At 1,500 a year, this piece closes the rear of a hosed-down servo motor's case, and carries the rear bearing, the encoder and a connector box. From its front face rearward, it enters a housing bored 107.2 mm, with a 4.3 mm dowel hole at x 25, y 53.5, and takes four M5 screws 10 mm deep at x −25, y 53.5 and each quarter turn; a bearing 40 mm across, loaded by 100 N, lies from 1 to 13 mm and must slide, with a 2 mm spring washer behind it; winding leads fill the space outside 56 mm diameter up to 12 mm, and two 10 mm sockets at radius 37.5 mm, at 60 and 150 degrees, reach 22 mm. A 58 mm encoder lies from 24 to 58 mm, on two M3 screws 72 mm apart along x and on the shaft's 9.5 mm end, which comes through from the bearing; a cover with a 95.16 mm spigot and four M4 screws on a 105 mm circle, at 45 degrees and each quarter turn, closes the end at 63 mm, and the box sits 60.5 mm above the axis, centred at 32 mm, on M4 screws 86 by 45 mm apart, with wires, the case's earth among them, coming down from connectors at ±20 mm.

Two chambers and a bearing hub in one piece suggest a casting: A356 in a gravity die, turned from both sides.

A 5 mm bulkhead from 15 to 20 mm divides winding from encoder and carries the hub, 51 mm across at its face. The bearing's seat runs on to the bulkhead, which leaves the 2 mm for the washer. Two 14 mm holes take grommets round the sockets. Smaller holes take the encoder's two screws and an earth screw.

Behind the bulkhead, a 93 mm chamber lets the encoder come out with its ears, which span about 80 mm. A 100 mm wide pad, level with the top, seats the box. Two cored windows, 31 by 24 mm, bring the wires down on separate sides.

The front spigot has an O-ring groove, and the screw holes outside it are blind, so they need no seal. Grooves on the other three sides add cooling surface.

CAD program (FreeCAD, mm):

```python
"""Rear bell."""

import math
import FreeCAD as App
import Part
from FreeCAD import Vector

FRAME = 121
HALF = FRAME / 2
LAND = 33  # half of the flat between two scallops
SCALLOP_R = 28.5
SCALLOP_AT = (HALF + LAND) / math.sqrt(2) + math.sqrt(SCALLOP_R ** 2 - (HALF - LAND) ** 2 / 2)  # its centre, on the diagonal
CORE_D = 116  # the round under the fins
GROOVES, GROOVE_PITCH, GROOVE_W, GROOVE_DRAFT = 7, 6, 3, 4
GROOVE_REACH = 7  # past the round under the outermost groove
GROOVE_ROOT_R = 0.8  # in the castings
FRONT_L = 56
HOUSING_L = 174
REAR_L = 63
REAR_AT = FRONT_L + HOUSING_L
DRAFT = 2
LEAD_IN = 0.5
TIE = (-25, 53.5)  # one of four, set like a pinwheel
TIE_TAP = (5, 12, 16)
DOWEL = (25, 53.5)
DOWEL_D = 4
DOWEL_SEAT = 7
RING_GROOVE_W = 2.7
RING_GROOVE_DEPTH = 1.6
REGISTER_L = 7
SPIGOT_L = 6
SPIGOT_PLAY = 0.04
REAR_REGISTER_D = 107.2  # the housing's rear bore; smaller than the housing's seat for the stator, so that one bar bores the housing from its front
SPIGOT_BORE, SPIGOT_FLARE = 100, 1.5
TAP_DRILL = {3: 2.5, 4: 3.3, 5: 4.2, 6: 5}
CAST_R = 3
PAD_W, PAD_BEVEL = 100, (2, 4)
REAR_RELIEFS = (2, 5)
REAR_BEARING, REAR_BEARING_AT = (17, 40, 12, 24.4), 1  # 6203
WAVE_ROOM = 2
BULKHEAD_AT = REAR_BEARING_AT + REAR_BEARING[2] + WAVE_ROOM
BULKHEAD_T, REAR_HUB_D, SHAFT_WAY_D, CHAMBER_D = 5, 51, 26, 93
CHAMBER_AT = BULKHEAD_AT + BULKHEAD_T
WINDOW, WINDOW_X, WINDOW_R = (31, 24), 22.5, 4  # two lead ways through the pad
GROMMET_R, GROMMET_ANGLES = 37.5, (60, 150)  # power, thermal switch
GROMMET = (11, 14, 17, 1.5)  # bore, groove, outside, lip
EARTH_R = 37.5
EARTH_ANGLE = 28
COVER_REGISTER_D = 95.2
COVER_CIRCLE, COVER_TAP = 105, (4, 12, 15)
BOX_AT = 262
FOOT_SCREWS, FOOT_TAP = (45, 86), (4, 12, 15)
TETHER_CIRCLE = 72


def tan(degrees):
    return math.tan(math.radians(degrees))


def polar(r, degrees):
    return r * math.cos(math.radians(degrees)), r * math.sin(math.radians(degrees))


def turned(point, degrees):
    return polar(math.hypot(*point), math.degrees(math.atan2(point[1], point[0])) + degrees)


def grid(dx, dy):
    return [(sx * dx / 2, sy * dy / 2) for sx, sy in ((1, 1), (-1, 1), (-1, -1), (1, -1))]


TIES = [turned(TIE, 90 * k) for k in range(4)]
COVER_SCREWS = [polar(COVER_CIRCLE / 2, 45 + 90 * k) for k in range(4)]
TETHER_SCREWS = [polar(TETHER_CIRCLE / 2, 180 * k) for k in range(2)]
GROMMETS = [polar(GROMMET_R, a) for a in GROMMET_ANGLES]
EARTH = polar(EARTH_R, EARTH_ANGLE)
PAD_SCREWS = [(y, BOX_AT - REAR_AT + x) for x, y in grid(*FOOT_SCREWS)]  # across and along the rear bell


def outline(points, rounds=(), radius=0):
    """A closed wire through the points; the corners listed are rounded."""
    corners = []
    for k, p in enumerate(points):
        if k in rounds:
            u = (points[k - 1] - p).normalize()
            v = (points[(k + 1) % len(points)] - p).normalize()
            half = u.getAngle(v) / 2
            reach = radius / math.tan(half)
            middle = p + (u + v).normalize() * (radius / math.sin(half) - radius)
            corners.append((p + u * reach, middle, p + v * reach))
        else:
            corners.append((p,))
    edges = []
    for k, corner in enumerate(corners):
        edges.append(Part.makeLine(corners[k - 1][-1], corner[0]))
        if len(corner) == 3:
            edges.append(Part.Arc(*corner).toShape())
    return Part.Wire(edges)


def revolved(points, rounds=(), radius=0):
    """A half section of (radius, z) points, revolved about Z; the corners listed are rounded."""
    section = Part.Face(outline([Vector(r, 0, z) for r, z in points], rounds, radius))
    return section.revolve(Vector(0, 0, 0), Vector(0, 0, 1), 360)


def spigot_line(register, seam, way):
    """The outside of a spigot, from the seam to its tip, with the O-ring's groove and a lead-in."""
    r, root, land = (register - SPIGOT_PLAY) / 2, register / 2 - RING_GROOVE_DEPTH, (SPIGOT_L - RING_GROOVE_W) / 2
    line = [(r, 0), (r, land), (root, land), (root, SPIGOT_L - land), (r, SPIGOT_L - land), (r, SPIGOT_L - LEAD_IN), (r - LEAD_IN, SPIGOT_L)]
    return [(x, seam + way * z) for x, z in line]


def flare_line(tip, way):
    """The mouth of a bell's spigot, which is opened to clear the end turns."""
    return [(SPIGOT_BORE / 2 + SPIGOT_FLARE, tip), (SPIGOT_BORE / 2 - LEAD_IN, tip - way * (SPIGOT_FLARE + LEAD_IN))]


def flare(tip, way):
    mouth, throat = flare_line(tip, way)
    return revolved([(0, mouth[1]), mouth, throat, (0, throat[1])])


def blind_hole(d, depth, thread=0, thread_depth=0, tip=140):
    """A drilled hole from z = 0 downward, ending in the drill's point, with its thread if it has one."""
    mouth = [(thread / 2, -thread_depth), (thread / 2, 0)] if thread else []
    return revolved([(0, 0), (0, -depth - d / 2 / tan(tip / 2)), (d / 2, -depth), (d / 2, -thread_depth), *mouth])


def tapped(thread, thread_depth, depth):
    return blind_hole(TAP_DRILL[thread], depth, thread, thread_depth)


def placed(shape, points, tilt=0):
    """Copies of a shape at the points, each tilted about X."""
    rotation = App.Rotation(Vector(1, 0, 0), tilt)
    return [shape.transformed(App.Placement(Vector(*p), rotation).toMatrix()) for p in points]


def facing_front(shape, points, z):
    return placed(shape, [(x, y, z) for x, y in points], 180)


def facing_rear(shape, points, z):
    return placed(shape, [(x, y, z) for x, y in points])


def scalloped_square(length):
    square = Part.makeBox(FRAME, FRAME, length, Vector(-HALF, -HALF, 0))
    return square.cut([Part.makeCylinder(SCALLOP_R, length + 2, Vector(*polar(SCALLOP_AT, 45 + 90 * k), -1)) for k in range(4)])


def fin_grooves(start, end, reliefs):
    """The room between the fins of one side, drawn at the top to be turned into place, and the reliefs where the fins stop short of a seam."""
    core = Part.makeCylinder(CORE_D / 2, 4 * end, Vector(0, 0, -2 * end))
    bottom, narrowing = HALF - GROOVE_REACH, GROOVE_REACH * tan(GROOVE_DRAFT)
    room = []
    for k in range(GROOVES):
        x, w = (k - (GROOVES - 1) / 2) * GROOVE_PITCH, GROOVE_W / 2
        profile = outline([Vector(x - w, HALF, start), Vector(x - w + narrowing, bottom, start),
                           Vector(x + w - narrowing, bottom, start), Vector(x + w, HALF, start)])
        groove = Part.Face(profile).extrude(Vector(0, 0, end - start)).cut(core)
        roots = [e for e in groove.Edges if e.Length > GROOVE_REACH and e.CenterOfMass.y < HALF - 1]
        room.append(groove.makeFillet(GROOVE_ROOT_R, roots))
    side = ((GROOVES - 1) * GROOVE_PITCH + GROOVE_W) / 2
    for a, b in reliefs:
        relief = Part.makeWedge(-side + narrowing, bottom, a + narrowing, a, -side,
                                side - narrowing, HALF, b - narrowing, b, side)
        room.append(relief.cut(core))
    return room[0].multiFuse(room[1:]).removeSplitter()


def rear_bell_body():
    """The rear bell's outside."""
    side, (inward, down), past = PAD_W / 2, PAD_BEVEL, 1
    top = side - inward
    pad = outline([Vector(side, 0, 0), Vector(side, HALF - down, 0), Vector(top, HALF, 0),
                   Vector(-top, HALF, 0), Vector(-side, HALF - down, 0), Vector(-side, 0, 0)])
    body = scalloped_square(REAR_L).fuse(Part.Face(pad).extrude(Vector(0, 0, REAR_L))).removeSplitter()
    grooves = fin_grooves(-past, REAR_L + past, [(-past, REAR_RELIEFS[0]), (REAR_L - REAR_RELIEFS[1], REAR_L + past)])
    for angle in (90, 180, 270):
        body = body.cut(grooves.rotated(Vector(0, 0, 0), Vector(0, 0, 1), angle))
    return body


def rear_bell_room():
    """The cast hollow round the bearing hub, in front of the bulkhead."""
    hub, wall, face = REAR_HUB_D / 2, SPIGOT_BORE / 2, REAR_BEARING_AT
    return revolved([(0, face), (hub, face), (hub + (BULKHEAD_AT - REAR_BEARING_AT) * tan(DRAFT), BULKHEAD_AT),
                     (wall - (BULKHEAD_AT + SPIGOT_L) * tan(DRAFT), BULKHEAD_AT), (wall, -SPIGOT_L),
                     (0, -SPIGOT_L)], (2, 3), CAST_R)


def pad_windows():
    """Two cored ways from the encoder's chamber up to the box: power at +X, feedback at -X."""
    ways = []
    for x in (WINDOW_X, -WINDOW_X):
        ends = []
        for y in (HALF, CHAMBER_D / 5):
            grow = (y - HALF) * tan(DRAFT)
            corners = [Vector(x + dx, y, BOX_AT - REAR_AT + dz) for dx, dz in grid(WINDOW[0] + 2 * grow, WINDOW[1] + 2 * grow)]
            ends.append(outline(corners, range(4), WINDOW_R + grow))
        ways.append(Part.makeLoft(ends, True, True))
    return ways


def rear_bore_lines():
    """The bearing's seat, from the front; the cover's register and the encoder's chamber, from the rear."""
    seat, register, chamber = REAR_BEARING[1] / 2, COVER_REGISTER_D / 2, CHAMBER_D / 2
    return ([(seat + LEAD_IN, REAR_BEARING_AT), (seat, REAR_BEARING_AT + 2 * LEAD_IN), (seat, BULKHEAD_AT), (SHAFT_WAY_D / 2, BULKHEAD_AT)],
            [(register + LEAD_IN, REAR_L), (register, REAR_L - 2 * LEAD_IN), (register, REAR_L - REGISTER_L), (chamber, REAR_L - REGISTER_L),
             (chamber, CHAMBER_AT), (SHAFT_WAY_D / 2, CHAMBER_AT)])


from_front, from_rear = rear_bore_lines()
bell = rear_bell_body()
bell = bell.fuse(revolved([(0, 0), *spigot_line(REAR_REGISTER_D, 0, -1), (0, -SPIGOT_L)])).removeSplitter()
bell = bell.cut(rear_bell_room())
bell = bell.cut(flare(-SPIGOT_L, -1))
bell = bell.cut(revolved([(0, REAR_BEARING_AT), *from_front, *from_rear[::-1], (0, REAR_L)]))
for way in pad_windows():
    bell = bell.cut(way)

holes = []
for points, d in ((GROMMETS, GROMMET[1]), (TETHER_SCREWS, 3), ([EARTH], 4)):
    holes += facing_rear(Part.makeCylinder(d / 2, BULKHEAD_T), points, BULKHEAD_AT)
holes += facing_front(tapped(*TIE_TAP), TIES, 0)
holes += facing_front(blind_hole(DOWEL_D, DOWEL_SEAT + 1), [DOWEL], 0)
holes += facing_rear(tapped(*COVER_TAP), COVER_SCREWS, REAR_L)
holes += placed(tapped(*FOOT_TAP), [(x, HALF, z) for x, z in PAD_SCREWS], -90)
bell = bell.cut(holes)

result = bell.removeSplitter()
Part.show(result)
```
